- Front door of a built-in printer; it carries the paper roll and opens by 72°.
- Datum: the pivot axis at mid-width. The housing's face lies 6 in front.
- Opening: 130.4 wide, from 6.7 below the axis to 115.7 above.
- Pivots turn in 5.4 mm slots in sheets 1.2 thick, at x = ±67.
- Roll: 80 wide, 40 across, axis 41 up and 18 back. Its brackets are screwed on at x = ±46.5, 32 and 50 up, by M2.5 screws that pass through the door into two metal cheeks on its front, 9 wide, which guard the paper's edges.
- Printed paper comes down behind the door and leaves to the front, 23.5 to 54 up.
- Stop pads: 8 high, 33 and 106 up, reaching in to x = ±59.5, from the pivots' plane to 3 in front.
- Latch: stem 14 × 8, 106 up, slides down 3.5; bolt 20 wide behind, on a 3 N spring.
- Load: 20 N on the open door's top edge, or 41 N on each lower pad.
- 400 a year.

Pivots, stays, paper chute and latch guides in one piece mean a moulding. ABS is tough and takes the housing's colour. The tool parts through the pivots and is gated at the hidden upper edge.

The door is 129 by 121 mm, with 0.7 a side in its opening. The wall is 3 mm and the rim 6 deep. The lower edge is rounded about the pivots, so it turns without touching the opening. The pivots are 5 mm thick and stand out 5.

Sideways the door alone would be too loose: the sheets stand 2 mm off its sides, so it could shift by more than the 0.7 and catch on the opening as it shuts. So each stay has a pad on its outer side, 4 high, from the pivot to 9 mm behind it and out to x = ±66.2, which leaves about 0.3. The pivots' 0.4 of play in their slots can tilt the door by another 0.34 at its top, 0.64 in all.

Two stays, 3 by 13 and 35 long, swing up behind the lower pads and stop the door at 72°. With 41 N on each, 31 mm from the root, they see 15 MPa. Ribs run up from them to take the push from the panel.

Most ribs are 1.8 mm, well under the wall, so the face doesn't sink. Four curved ones turn the paper out through an 84 mm wide opening. Two more, 25 mm long, guide the bolt over at least 20 mm, which keeps it from skewing.

The part in build123d (millimetres):

```python
"""Printer door. The origin is at mid-width on the housing's face, 17 below the pivot axis and 6 in front of it; y runs up the face and z out of it."""

from functools import cache
from math import radians, tan
from build123d import *

WALL = 3


def slope(degrees):
    return tan(radians(degrees))


def grid(dx, dy, x=0, y=0):
    return [(x + i * dx / 2, y + k * dy / 2) for k in (-1, 1) for i in (-1, 1)]


def pair(dx, y=0, x=0):
    return [(x - dx / 2, y), (x + dx / 2, y)]


DOOR_W = 129
DOOR_BOTTOM = 11
DOOR_TOP = 132
DOOR_RIM = 6
PIVOT_V, PIVOT_D, PIVOT_L = DOOR_BOTTOM + DOOR_RIM, 5, 5
DOOR_STOP, DOOR_STOPS = (20, 8), [*pair(DOOR_W + 10, 123), *pair(DOOR_W + 10, 50)]
STAY, STAY_X, STAY_V, STAY_L = (3, 13), 62.8, 19.8, 35
PAD_X, PAD_H, PAD_L = 66.2, 4, 9  # outer face, height and length of the pads on the stays
RIB_T, RIB_X, RIB_H = 1.8, 57, 7
CHUTE_V, CHUTE_H, CHUTE_SLOPE, CHUTE_PITCH = 99.5, 17.5, 20, 24
PAPER_W, PAPER_BOTTOM, PAPER_TOP, SILL_V = 84, 40.5, 71, 34
CHEEK_W = 9
CHEEK_PITCH = 18
CHEEK_X = (PAPER_W + CHEEK_W) / 2
ROLL_V = 58
CATCH_STEM = (14, 8)
STEM_V = 123
CATCH_TRAVEL = 3.5
BOLT_W = 20
SPRING_RIB_V = 104
GUIDE_L, GUIDE_H, GUIDE_PLAY = 25, 3, 0.2  # ribs beside the bolt
UP = (Align.CENTER, Align.CENTER, Align.MIN)
CUT = Mode.SUBTRACT


@cache
def door_blank():
    """The door's show side, solid, down to the plane of its pivots."""
    with BuildPart() as part:
        with BuildSketch(Plane.XY.offset(-DOOR_RIM)):
            with Locations((0, (DOOR_BOTTOM + DOOR_TOP) / 2)):
                RectangleRounded(DOOR_W, DOOR_TOP - DOOR_BOTTOM, 3)
        extrude(amount=DOOR_RIM, taper=1.5)
        with BuildSketch(Plane.YZ):  # the lower edge is round about the pivots
            with Locations((PIVOT_V, -DOOR_RIM)):
                Rectangle(20, 20, align=(Align.MAX, Align.MIN))
                Circle(DOOR_RIM - 0.05, mode=CUT)
        extrude(amount=DOOR_W, both=True, mode=CUT)
        with Locations((0, (SILL_V + PAPER_BOTTOM) / 2)):
            Box(PAPER_W - 0.4, PAPER_BOTTOM - SILL_V, 1.4, align=UP)
    return part.part


@cache
def make_door():
    with BuildPart() as part:
        add(door_blank())
        with BuildSketch(Plane.XY.offset(-DOOR_RIM)):
            with Locations((0, (DOOR_BOTTOM + DOOR_TOP) / 2 + 0.75)):
                RectangleRounded(DOOR_W - 5, DOOR_TOP - DOOR_BOTTOM - 6.5, 2)
            with Locations((0, DOOR_TOP)):
                Rectangle(BOLT_W + 2, 10)
            with Locations(*DOOR_STOPS):
                Rectangle(DOOR_STOP[0] + 2, DOOR_STOP[1] + 2)
        extrude(amount=DOOR_RIM - WALL, mode=CUT)
        with BuildSketch(Plane.XY.offset(-WALL)):  # keeps the wall even behind the sill
            with Locations((0, PAPER_BOTTOM)):
                RectangleRounded(PAPER_W - 4, 2 * (PAPER_BOTTOM - SILL_V) - 3, 1)
        extrude(amount=1.4, mode=CUT)
        with BuildSketch(Plane.XY.offset(-WALL)):  # stays: they meet the lower stops from behind when the door is open
            with Locations(*pair(2 * STAY_X, STAY_V)):
                Rectangle(*STAY)
        extrude(amount=-STAY_L, taper=0.6)
        with BuildSketch(Plane.XY.offset(-DOOR_RIM)):  # pads on the stays: they keep the door from shifting sideways between the sheets
            with Locations(*pair(STAY_X + PAD_X, PIVOT_V)):
                Rectangle(PAD_X - STAY_X, PAD_H)
        extrude(amount=-PAD_L, taper=0.6)
        with BuildSketch(Plane.XY.offset(-WALL)):  # ribs that take a push on the open door to the stays
            with Locations(*pair(2 * RIB_X, STAY_V)):
                Rectangle(RIB_T, DOOR_TOP - STAY_V - 5, align=(Align.CENTER, Align.MIN))
            with Locations(*pair(RIB_X + STAY_X, STAY_V + 4)):
                Rectangle(STAY_X - RIB_X, RIB_T)
        extrude(amount=-RIB_H, taper=0.6)
        with BuildSketch(Plane.XY.offset(-WALL)):  # the chute turns the printed paper down and out over the tear edge
            with Locations((0, PAPER_TOP + 2)), GridLocations(CHUTE_PITCH, 0, 4, 1):
                Rectangle(RIB_T, CHUTE_V - PAPER_TOP, align=(Align.CENTER, Align.MIN))
        extrude(amount=-CHUTE_H, taper=0.6)
        with BuildSketch(Plane.YZ) as chute:
            turn = (CHUTE_V, -1 - (CHUTE_V - PAPER_TOP) * slope(CHUTE_SLOPE))
            Polygon((PAPER_TOP, -1), turn, (CHUTE_V, -STAY_L), (PAPER_TOP, -STAY_L), align=None)
            fillet(chute.vertices().sort_by_distance(turn)[0], 13)
        extrude(amount=PAPER_W / 2, both=True, mode=CUT)
        with Locations(*[(s * (DOOR_W / 2 + PIVOT_L / 2 - 1), PIVOT_V, -DOOR_RIM) for s in (-1, 1)]):
            Cylinder(PIVOT_D / 2, PIVOT_L + 2, rotation=(0, 90, 0))
        with BuildSketch(Plane.XY.offset(-WALL)):  # seat of the catch spring
            with Locations((0, SPRING_RIB_V - 1)):
                Rectangle(12, 2)
        extrude(amount=-6.5, taper=1)
        with BuildSketch(Plane.XY.offset(-WALL)):  # guides that keep the bolt from skewing
            with Locations(*pair(BOLT_W + GUIDE_PLAY + RIB_T, SPRING_RIB_V)):
                Rectangle(RIB_T, GUIDE_L, align=(Align.CENTER, Align.MIN))
        extrude(amount=-GUIDE_H)
        with BuildSketch():
            with Locations((0, (PAPER_BOTTOM + PAPER_TOP) / 2)):
                Rectangle(PAPER_W, PAPER_TOP - PAPER_BOTTOM)
            with Locations((0, STEM_V - CATCH_TRAVEL / 2)):
                RectangleRounded(CATCH_STEM[0] + 0.4, CATCH_STEM[1] + CATCH_TRAVEL, 1)
            with Locations(*grid(2 * CHEEK_X, CHEEK_PITCH, 0, ROLL_V)):
                Circle(1.45)
        extrude(amount=-DOOR_RIM, mode=CUT)
    return part.part


result = make_door()
```
